Two drone batteries slide in side by side from the rear, and a hand-turned bar must keep both in, then free both after a quarter turn. It turns on a 6.2 mm journal midway between them; their inner faces stand 12 mm to each side of its axis, and their rear faces lie 0.2 mm below its seat. A spring washer and a 12 mm washer above leave 2.4 mm for the bar's hub. On the seat stand a fixed stop lug above the axis, 6.5 to 8.7 mm out and 40 degrees long, and 7.8 mm below the axis a sprung 3.5 mm ball that must hold the bar shut. Each battery weighs 1.35 kg and may push with 3 g, or 40 N. Gloved hands, rain; 10,000 a year.

The bar has to reach over both batteries when shut and vanish between them when open. I make it 54 mm long, so each end covers 15 mm of a battery. Across the hub it is 23 mm, which passes the 24 mm gap once the bar is turned.

It is injection moulded in PA6-GF30 as a shallow tray: a 2.4 mm floor to suit the washers, and a 1.6 mm rim that rises to 8 mm. The rim stiffens the arms against the 40 N at each end and gives the fingers something to push.

The floor carries all the functions. The bore is 6.45 mm, for free turning on the journal. A curved slot of 131 degrees runs over the 40 degree lug and so stops the bar at both ends of its quarter turn, with half a degree to spare at each. A 2.6 mm hole catches the ball, which drops 0.6 mm into it.

The part in FreeCAD (millimetres):

```python
"""Lock bar, as it stands when shut: the origin is on its axis at the seat, x points up, y across the batteries and z rearward."""

import math
import FreeCAD as App
import Part
from FreeCAD import Vector

LOCK_LENGTH = 54
LOCK_HUB = 23
LOCK_PLATE = 2.4
LOCK_JOURNAL = 6.2
LOCK_STOP, LOCK_STOP_ARC, LOCK_TURN = (6.5, 8.7), 20, 90  # the stop lug: radii and half its arc
DETENT_R = 7.8
DETENT_SEAT = 2.6


def outline(corners, z=0.0, inset=0.0):
    """The wire at height z round anticlockwise corners (x, y, radius), drawn in by inset."""
    spots, bends = [Vector(x, y, z) for x, y, _ in corners], []
    for k, spot in enumerate(spots):
        a = (spot - spots[k - 1]).normalize()
        b = (spots[(k + 1) % len(spots)] - spot).normalize()
        turn, inward = a.getAngle(b), (b - a).normalize()
        corner = spot + inward * (inset / math.cos(turn / 2))
        r = max(corners[k][2] - inset, 0.3)
        run, sag = r * math.tan(turn / 2), r / math.cos(turn / 2) - r
        bends.append((corner - a * run, corner + inward * sag, corner + b * run))
    edges = []
    for bend, following in zip(bends, bends[1:] + bends[:1]):
        edges.append(Part.Arc(*bend).toShape())
        edges.append(Part.LineSegment(bend[-1], following[0]).toShape())
    return Part.Wire(edges)


def stack(corners, *levels):
    """A solid through one outline at levels (z, inset): drafted walls and chamfers."""
    return Part.makeLoft([outline(corners, z, inset) for z, inset in levels], True, True)


def peg(d, z0, z1):
    """A pin or boss along z, d across."""
    return Part.makeCylinder(d / 2, z1 - z0, Vector(0, 0, z0))


def sector(r0, r1, a0, a1, z0, z1):
    """A part of a ring about z, from angle a0 to a1."""
    base, axis = Vector(0, 0, z0), Vector(0, 0, 1)
    ring = Part.makeCylinder(r1, z1 - z0, base, axis, a1 - a0).cut(Part.makeCylinder(r0, z1 - z0, base))
    return ring.rotated(Vector(0, 0, 0), axis, a0)


def lock_bar_body(wall=0.0):
    levels = [(8, 0), (0, 0.3)] if not wall else [(9, wall), (LOCK_PLATE, wall + 0.25)]
    half = LOCK_LENGTH / 2
    return stack([(LOCK_HUB / 2, 7, 8), (6, half, 4), (-6, half, 4), (-LOCK_HUB / 2, 7, 8), (-LOCK_HUB / 2, -7, 8), (-6, -half, 4), (6, -half, 4), (LOCK_HUB / 2, -7, 8)], *levels)


bar = lock_bar_body()
bar = bar.cut(lock_bar_body(1.6))
bar = bar.cut(peg(LOCK_JOURNAL + 0.25, -1, 4))
bar = bar.cut(peg(DETENT_SEAT, -1, LOCK_PLATE + 0.5).translated(Vector(-DETENT_R, 0, 0)))
bar = bar.cut(sector(LOCK_STOP[0] - 0.25, LOCK_STOP[1] + 0.25, -LOCK_TURN - LOCK_STOP_ARC - 0.5, LOCK_STOP_ARC + 0.5, -1, LOCK_PLATE + 0.5))

result = bar.removeSplitter()
Part.show(result)
```
